This spring keeps a prosthetic hand closed when the motor is off: it jams in a drum of 18 mm bore when the load pushes back, and comes free when the motor drives. It has 3.4 mm of height. From the drum's axis, a lug 1.8 mm wide reaches out to 7.9 mm; the load turns it against one end of the spring. Two driving pins, 1.96 mm in diameter, stand at 5.3 mm along the lug and 3.5 mm to either side, and must push the ends together. The load is 100 N mm either way. Drag at 1,200 rpm should stay under 15 N mm, in grease. Production is 800 hands a year.

Holding torque grows exponentially with the number of turns. At a friction of 0.1, nearly six turns multiply a drag of 10 N mm by about 38, so over 350 N mm are held against 100.

Those turns must fit in 3.4 mm. Flat wire, 0.4 mm high and 0.8 mm deep, is wound on edge at 0.45 mm pitch and takes 3.0 mm. Square 0.8 mm wire would need over 5 mm.

Both ends are bent inward as parallel tangs, down to 4.5 mm from the axis. They lie 0.3 mm clear of the lug and 0.5 mm clear of the pins. The lug pushes a tang outward, which expands the coil; a pin pushes it inward, which frees it. The bends have an inside radius of 1.2 mm, 1.5 times the wire's depth, so that it doesn't crack. The coil is wound wider than the drum, and that preload gives the drag. Wound to the drum's own 18 mm, it would have no preload, and could not be relied on to grip. In spring steel, 206,000 × 0.4 × 0.8³ / 12 × (1/8.6 mm - 1/8.815 mm) comes to 10 N mm of squeeze, where 8.6 mm is the coil's mean radius in the drum and 8.815 mm its free one. So it is wound to 18.43 mm outside, with its tangs 51° further apart than they sit in the drum. The program draws it fitted, 18 mm outside, so that it can be checked against drum, lug and pins; its heading gives the sizes for winding.

The part in CadQuery (millimetres):

```python
"""Lock spring, drawn as it sits in the drum. Wind it to 18.43 outside, with its tangs 51 degrees further apart. It drags with 10 N mm when the motor turns it, and holds 370 against a load of 100."""

import math
import cadquery as cq

LOCK_BORE = 18
LOCK_LUG = 1.8
WIRE_W, WIRE_T, LOCK_PITCH, LOCK_COILS, LOCK_BEND, LOCK_TANG, TANG_PLAY = 0.8, 0.4, 0.45, 6, 1.6, 4.5, 0.3


def polar(r, angle, centre=(0, 0)):
    return centre[0] + r * math.cos(math.radians(angle)), centre[1] + r * math.sin(math.radians(angle))


COIL_R, TANG_Y = (LOCK_BORE - WIRE_W) / 2, LOCK_LUG / 2 + TANG_PLAY + WIRE_W / 2
TANG_ANGLE = math.degrees(math.asin((TANG_Y + LOCK_BEND) / (COIL_R - LOCK_BEND)))
TANG_X, COIL_TURNS = polar(COIL_R - LOCK_BEND, TANG_ANGLE)[0], LOCK_COILS - TANG_ANGLE / 180

rise = COIL_TURNS * LOCK_PITCH
wire = cq.Sketch().rect(WIRE_W - 0.02, WIRE_T - 0.02)
tang_plane = cq.Plane.named("YZ", origin=(TANG_X, TANG_Y, 0))
tang = (
    cq.Workplane(tang_plane)
    .placeSketch(wire)
    .revolve(90 + TANG_ANGLE, (LOCK_BEND, 0, 0), (LOCK_BEND, 1, 0))
    .union(cq.Workplane(tang_plane).placeSketch(wire).extrude(LOCK_TANG - TANG_X))
)

helix = cq.Wire.makeHelix(LOCK_PITCH, rise + LOCK_PITCH / 90, COIL_R, center=cq.Vector(0, 0, -LOCK_PITCH / 180)).Edges()[0]
ends = [helix.paramAt(k / (2 * LOCK_COILS)) for k in range(2 * LOCK_COILS + 1)]
path = cq.Wire.assembleEdges([helix.trim(a, b) for a, b in zip(ends, ends[1:])])
coil = (
    cq.Workplane(cq.Plane(helix.startPoint(), (1, 0, 0), helix.tangentAt(0)))
    .rect(WIRE_W, WIRE_T)
    .sweep(path, isFrenet=True, transition="transformed")
    .rotate((0, 0, 0), (0, 0, 1), TANG_ANGLE - 2)
)

spring = (
    tang
    .union(tang.rotate((0, 0, 0), (1, 0, 0), 180).translate((0, 0, rise)))
    .union(coil)
)

result = spring
```
